An oil seal sits in the nose of a small motor, and this part keeps it there while an 8 mm shaft turns through the middle at up to 6,000 rpm. The nose is 29.99 mm across and enters a 30 H7 machine bore, which this part must enter too; its front face is the datum, with a 16 mm seal bore, chamfered 0.3 mm at its mouth, the seal 0.7 mm down in it, and two M2 threads 11.7 mm above and below the axis. A pulley may turn 2.5 mm in front of the datum, gearhead oil splashes the area, and the line needs 100,000 a year.

The rim is the critical edge: if it stands out past the nose, the motor won't enter its bore. At 29.8 mm it has 0.095 mm to spare all round. The screws alone would centre it only as well as their threads are placed, so a 15.94 mm spigot centres the cover in the seal bore with 0.03 mm of play all round. The spigot is 0.5 mm high and ends 0.2 mm before the seal, so it doesn't squeeze it. Its own chamfer is only 0.1 mm, which leaves the full diameter 0.4 mm high and puts 0.1 mm of it into the straight bore, past the bore's chamfer. A 0.2 mm chamfer would end the full diameter just where the straight bore begins: with the bore's chamfer cut 0.07 mm too deep, the play would grow to 0.1 mm and the rim could stand out past the nose. With 0.1 mm, the bore's chamfer can be cut 0.1 mm too deep before the play grows at all.

The plate is 1.5 mm thick, which leaves 1 mm to the pulley. Its 90° countersinks take the screw heads below the surface. An 8.6 mm hole clears the shaft by 0.3 mm all round.

Rim, spigot and hole are all round and share an axis, so the cover is turned from 6061 bar and then drilled. The aluminium stands the oil without a coating.

The model, in build123d:

```python
"""Seal cover.

z = 0 is the cover's outer face and +Z points into the motor; the datum, the nose's front face, lies at z = CAP_T.
"""

import math
from build123d import *

LEAD_IN = 0.3
CAP_D, CAP_T, CAP_HOLE = 29.8, 1.5, 8.6
CAP_SCREW_R = 11.7
CAP_SCREW_HOLE = 2.2
CAP_SINK = 4.4
SEAL_D = 16
CAP_SPIGOT_D, CAP_SPIGOT = SEAL_D - 0.06, 0.5
CAP_SPIGOT_EDGE = 0.1  # a small chamfer, so that the full diameter reaches past the seal bore's own


def both(x, y):
    return [(x, y), (-x, -y)]


CAP_SCREWS = both(0, CAP_SCREW_R)


def rounded_corner(before, corner, after):
    """Start, middle and end of the arc that rounds a corner (x, y, radius); a sharp corner (x, y) gives itself."""
    at = Vector(*corner[:2])
    if len(corner) == 2:
        return [at]
    a, b = ((Vector(*p[:2]) - at).normalized() for p in (before, after))
    half, radius = math.acos(a.dot(b)) / 2, corner[2]
    return [at + a * radius / math.tan(half), at + (a + b).normalized() * (radius / math.sin(half) - radius), at + b * radius / math.tan(half)]


def outline(points, plane=Plane.XY):
    """A face through (x, y) or (x, y, corner radius)."""
    if sum(a[0] * b[1] - a[1] * b[0] for a, b in zip(points, [*points[1:], points[0]])) < 0:
        points = points[::-1]
    corners = [rounded_corner(points[k - 2], points[k - 1], p) for k, p in enumerate(points)]
    with BuildSketch(plane) as face:
        with BuildLine():
            for k, corner in enumerate(corners):
                Line(corners[k - 1][-1], corner[0])
                if len(corner) == 3:
                    ThreePointArc(*corner)
        make_face()
    return face.sketch


def half_section(*points):
    """A face through (radius, z), to revolve about Z."""
    return outline(points, Plane.XZ)


rim, hole, spigot, c = CAP_D / 2, CAP_HOLE / 2, CAP_SPIGOT_D / 2, LEAD_IN
with BuildPart() as cover:
    revolve(half_section((hole, 0), (rim - c, 0), (rim, c), (rim, CAP_T), (spigot, CAP_T), (spigot, CAP_T + CAP_SPIGOT - CAP_SPIGOT_EDGE),
                         (spigot - CAP_SPIGOT_EDGE, CAP_T + CAP_SPIGOT), (hole, CAP_T + CAP_SPIGOT)), Axis.Z)
    with Locations(*[Pos(x, y) * Rot(180, 0, 0) for x, y in CAP_SCREWS]):
        CounterSinkHole(CAP_SCREW_HOLE / 2, CAP_SINK / 2, CAP_T, 90)

result = cover.part
```
